A folding arm on our crop drone has a flat aluminium tongue that turns between two fork plates. We need something to keep the metal faces apart and take up the room between them.

Take the hinge pin's axis as datum. The pin is 7.96 mm in diameter. The tongue's faces lie 23 mm above and below the arm's middle plane, and the fork's inner faces 24 mm, so there is 1 mm on each side. The flat round the pin reaches at least 9 mm from its centre.

The arm is folded through 140° by hand a few times a day. In flight, up to 300 N acts along the pin. Dust and fertiliser get in, and nobody will grease the joint. Quantity: 160,000 a year.

This is a plain bearing washer that must run dry in dust. Acetal slides on aluminium without grease and takes up little water, so its thickness stays steady. At 160,000 a year it is moulded to size, with no later work.

The thickness is 0.9 mm in the 1 mm gap. That leaves 0.1 mm on each side, enough to assemble the joint and fold it by hand without noticeable rattle.

The bore is 8.15 mm, about 0.2 mm over the pin, so the washer drops on freely. The outside is 18 mm, which uses the flat round the pin without overhanging it. The face is then 202 mm², and 300 N presses it with only 1.5 MPa. Both faces are flat and alike, so it cannot be fitted the wrong way up.

CAD program (build123d, mm):

```python
"""Hinge spacer."""

import math
from build123d import *

def box(x0, x1, y0, y1):
    return [(x0, y0), (x1, y0), (x1, y1), (x0, y1)]


SPACER_T = 0.9
PIVOT_BORE = 8


def moved_in(points, by):
    """The outline with its sides moved inward; side k ends at corner k."""
    count = len(points)
    by = by if isinstance(by, list) else [by] * count
    corners = [Vector(p[0], p[1]) for p in points]
    hand = math.copysign(1, sum(corners[k - 1].cross(corners[k]).Z for k in range(count)))
    normals = [Vector(0, 0, hand).cross(corners[k] - corners[k - 1]).normalized() for k in range(count)]
    moved = []
    for k, corner in enumerate(corners):
        a, b, da, db = normals[k], normals[(k + 1) % count], by[k], by[(k + 1) % count]
        turn = a.cross(b).Z
        moved.append((corner.X + (da * b.Y - db * a.Y) / turn, corner.Y + (db * a.X - da * b.X) / turn, turn * hand > 0))
    return moved


def outline(points, r=0, z=0, inset=0, on=Location()):
    """A sketch through corners (x, y) or (x, y, radius), drawn in by inset."""
    moved, path, edges = moved_in(points, inset), [], []
    corners = [Vector(x, y, z) for x, y, _ in moved]
    for k, corner in enumerate(corners):
        radius = points[k][2] if len(points[k]) > 2 else r
        if not radius:
            path.append([corner])
            continue
        radius = max(radius - (inset if moved[k][2] else -inset), 0.3)
        a, b = (corners[k - 1] - corner).normalized(), (corners[(k + 1) % len(corners)] - corner).normalized()
        half = math.radians(a.get_angle(b)) / 2
        path.append([corner + a * (radius / math.tan(half)), corner + (a + b).normalized() * (radius / math.sin(half) - radius), corner + b * (radius / math.tan(half))])
    for k, corner in enumerate(path):
        edges.append(Edge.make_line(path[k - 1][-1], corner[0]))
        if len(corner) > 1:
            edges.append(Edge.make_three_point_arc(*corner))
    return on * Face(Wire(edges))


def spun(profile, on=Location(), mode=Mode.ADD):
    """A revolve of corners (radius, height) about z."""
    return revolve(outline(profile, on=on * Rot(90, 0, 0)), Axis(on.position, Plane(on).z_dir), mode=mode)


bore = PIVOT_BORE + 0.15
outside = 18
height = SPACER_T

with BuildPart() as ring:
    spun(box(bore / 2, outside / 2, 0, height))

result = ring.part
```
